A robot's cable harness, 56 mm across, rises through the middle of its swivel joint, and this fixed part must keep it clear of everything that turns; 400 are needed a year. Heights count from the base's top face: below it is a recess 112 across and 6 deep with an O-ring in its mouth, and on it lies a reducer with a 100 bore, whose hollow shaft, 78 inside, spins at 650 rpm between 40 and 152. A grease seal for a 75 shaft turns round the part between 164 and 174 at up to 110°/s, the turret's deck ends at 180 with an 85 hole, and a plastic liner with a 3 mm wall has to press into each end and leave the harness at least 3 mm of room all round.

The seal fixes the outside at 75, which leaves 1.5 mm to the spinning shaft. A bore of 69 takes the liners, whose 63 opening gives the harness 3.5 mm all round. The wall is then 3 mm, enough for a part that carries only the harness.

I turn it from thick-walled C45 tube, so the flange and the seal's track come out of one piece. The track needs no hardening: at 110°/s the lip rubs at only 0.07 m/s.

The flange is 111.9 across, so the reducer's 100 bore traps it in the recess without any screws. It is 5.9 thick in a depth of 6, so the reducer seats on the base and not on the flange. The tube ends at 184, which is 4 above the deck, and a 1.5 mm chamfer there leads it through the seal's lip.

The part in CadQuery (millimetres):

```python
"""Cable tube."""

import cadquery as cq

PLAY = 0.1  # comes off a spigot

PEDESTAL_H = 165
DECK_Z = 345
TUBE_D, TUBE_BORE, TUBE_FLANGE, TUBE_FLANGE_T, TUBE_TOP = 75, 69, 112, 6, DECK_Z - PEDESTAL_H + 4

result = (
    cq.Workplane("XY", origin=(0, 0, -TUBE_FLANGE_T))
    .circle((TUBE_FLANGE - PLAY) / 2)
    .extrude(TUBE_FLANGE_T - PLAY)
    .faces(">Z")
    .workplane()
    .circle(TUBE_D / 2)
    .extrude(TUBE_TOP + PLAY)
    .faces(">Z")
    .workplane()
    .hole(TUBE_BORE)
    .faces("<Z")
    .edges()
    .chamfer(0.5)
    .faces(">Z")
    .edges(cq.selectors.RadiusNthSelector(1))
    .chamfer(1.5)
    .faces(">Z")
    .edges(cq.selectors.RadiusNthSelector(0))
    .chamfer(0.5)
)
```
